- Job: lengthwise beam in the deck under a robot counter. Some carry a robot arm's base plate, others an espresso machine.
- Ends: joined to two cross rails, 80 mm high, whose facing sides are 1,016 mm apart. All tops lie flush under the counter.
- Arm plate: 150 mm long, 160 wide, 15 thick, fixed at the top between the sides of two such rails, its middle 254 mm from the front cross rail.
- Room: at most 45 mm wide, or the outer rails show beyond the counter.
- Loads: half of a 65 kg espresso machine, taken at mid-span. At the arm plate, a tilting moment of 107 N m in any direction, shared by two rails; the arm reaches 624 mm, and its tip should move less than 1 mm from this.
- Indoors, with occasional spills. 1,800 a year.

Stiffness under the arm matters more than strength. I take S235 box section, 40 × 80 × 2 mm, standing on edge. It welds directly to the cross rails and the arm plate, and its height matches theirs.

Its second moment of area is 374,000 mm⁴. Sideways tilting is the worst: 107 N m over the 200 mm between the rails' middles puts 535 N on each, one up and one down. A simply supported rail bends by 0.08 mm there, so the arm's tip moves 0.17 / 200 × 624 = 0.5 mm.

The espresso machine gives 319 N × 1,016 / 4 = 81 N m, and 81,000 / 9,340 = 9 MPa, which is little for this steel.

The rail is sawn square to 1,016 mm and has no holes or notches. Everything that meets it is welded or bonded on, so a saw cut is the only operation before welding and coating.

CAD program (CadQuery, mm):

```python
"""Long rail."""

import cadquery as cq

RAIL_W, RAIL_H, RAIL_WALL = 40, 80, 2  # top deck of the cabinet's frame
COUNTER_FRONT = -400
COUNTER_REAR = 720
DECK_L = COUNTER_REAR - COUNTER_FRONT - 24
length = DECK_L - 2 * RAIL_W

bore = (
    cq.Workplane("YZ")
    .rect(RAIL_W - 2 * RAIL_WALL, RAIL_H - 2 * RAIL_WALL)
    .extrude(length / 2, both=True)
    .edges("|X")
    .fillet(RAIL_WALL)
)

result = (
    cq.Workplane("YZ")
    .rect(RAIL_W, RAIL_H)
    .extrude(length / 2, both=True)
    .edges("|X")
    .fillet(2 * RAIL_WALL)
    .cut(bore)
)
```
